Datum: the axis of the lower cylinder pin. Forwards is towards the leg tube.

- Job: carries the thrust of an air cylinder into the lower leg tube of an exoskeleton.
- Tube: 6061-T6, 35 mm outside, 2 mm wall; its rear side is 40.5 mm in front of the pin. It has a slot 6.3 mm wide and 18 long, centred 9 mm below the pin.
- Rod fork: 12 mm between its ears. Its slot ends 32 mm from the pin, and it leans back from the tube by 3 to 60 degrees.
- Two bronze bushes, 14 mm outside, enter the eye from both sides. Each flange is 2.7 mm thick.
- Load: a thrust of 565 N along the fork in work, 754 N at most. When a foot slips, the cylinder's cushion stops the leg: 29 J over 19 mm, an average pull of 1530 N.
- Twenty are needed each year, for dry indoor use.

A flat plate does this job, so it is laser cut from 6061-T6, which welds to the tube. Thickness follows from the fork: 12 mm less two flanges of 2.7 leaves 6 mm and 0.6 of play. A 16 mm tab stands in the tube's slot and places the plate for welding. The front edge is 42 mm tall. With the fork nearly upright, 754 N at 40.5 mm bends it by 30.5 N m, and a section of 6 x 42 then sees 17 MPa, which even metal softened by the weld carries easily. A slipping foot pulls with 1530 N on average, which makes 62 N m and 35 MPa. The weld sees more: its two beads are 34 mm long with throats of 3 mm, which makes 54 MPa. Softened 6061 yields at about 100 MPa, so the joint has room for a peak of less than twice that pull. The cushion's peak isn't known, so both beads must run 40 mm, which brings them down to 39 MPa. The rounded rear upper corner reaches 25.4 mm from the pin, so it stays 6.6 mm clear of the fork's slot end at full lean. Welding distorts the plate, so the laser cuts the eye at 13 mm, and after welding it is bored to 13.7 in a jig and reamed to 14. The model shows it reamed.

The model, in build123d:

```python
"""Ankle plate. About the lower pin; its front edge is welded to the shank tube."""

from build123d import *

TUBE_D = 35
TUBE_WALL = 2.5  # sets how far the tab stands out; this tube's wall is 2, so the tab reaches 0.5 into its bore
PIN_BEHIND = 58
PLATE_T = 6
ANKLE_PLATE_UP, ANKLE_PLATE_DOWN, ANKLE_PLATE_BACK = 12, 30, 23
PLATE_CORNER = 1.5
ANKLE_TAB = (ANKLE_PLATE_UP - ANKLE_PLATE_DOWN) / 2
TAB_L = 16
BUSH_D = 14
PLATE_FRONT = TUBE_D / 2 - PIN_BEHIND

with BuildPart() as plate:
    with BuildSketch() as outline:
        with Locations((PLATE_FRONT, -ANKLE_PLATE_DOWN)):
            Rectangle(ANKLE_PLATE_BACK - PLATE_FRONT, ANKLE_PLATE_UP + ANKLE_PLATE_DOWN, align=Align.MIN)
        fillet(outline.vertices().group_by(Axis.X)[-1], PLATE_CORNER)
        with Locations((PLATE_FRONT, ANKLE_TAB)):
            Rectangle(2 * TUBE_WALL, TAB_L)
    extrude(amount=PLATE_T / 2, both=True)
    Hole(BUSH_D / 2)

result = plate.part
```
